A robot carries its battery in a trough of 2 mm mild steel, 156 mm wide outside, and each open end needs a closure that also holds the foot of a thin cover. Measured from the trough's underside and its end edge, the cover's foot lies flat 4 mm beyond the edge, and two M5 screws enter from outside, 118 mm apart and 30.5 mm up, with no access from behind once the battery is in. Turning tyres limit the width to 180 mm, stones and spray hit the part from below, and 400 are needed a year.

The closure has to join a mild steel trough, so I make it of 2 mm S235, laser-cut and folded, and weld it on. Its two returns lap 10 mm over the trough's sides with 0.1 mm of play. That locates the part for welding and gives each side a seam, and the total width of 160.2 mm stays clear of the tyres.

The face is 43.5 mm high and starts 2.5 mm below the trough's underside, so it covers the edge of the floor sheet against stones. Its outer side stands 4 mm beyond the trough's edge, where the cover's foot bears on it. Nobody can hold a nut behind it, so the two holes are 6.4 mm for M5 clinch nuts. The bends have an inner radius of 2 mm, equal to the sheet.

CAD program (CadQuery, mm):

```python
"""Keel end. Closes the trough, and laps over its sides. z is the height above the ground: the trough's underside is at z = 133, and its end edge at x = -2."""

import cadquery as cq

CLINCH_HOLE = 6.4  # for M5
KEEL_T = 2
KEEL_HALF_W = 78
KEEL_END_Z, KEEL_END_RETURN = (130.5, 174), 14
END_FOOT_SCREWS = (59, 163.5)
SIDES = (-1, 1)


w, t, (low, high) = KEEL_HALF_W + KEEL_T + 0.1, KEEL_T, KEEL_END_Z
base = cq.Workplane("XY", origin=(t - KEEL_END_RETURN, 0, low))
inside = (
    base.box(KEEL_END_RETURN - t, 2 * (w - t), high - low, centered=(False, True, False))
    .edges("|Z and >X")
    .fillet(t)
)
end = (
    base.box(KEEL_END_RETURN, 2 * w, high - low, centered=(False, True, False))
    .edges("|Z and >X")
    .fillet(2 * t)
    .cut(inside)
    .copyWorkplane(cq.Workplane("YZ", origin=(t, 0, 0)))
    .pushPoints([(s * END_FOOT_SCREWS[0], END_FOOT_SCREWS[1]) for s in SIDES])
    .hole(CLINCH_HOLE, t)
)

result = end
```
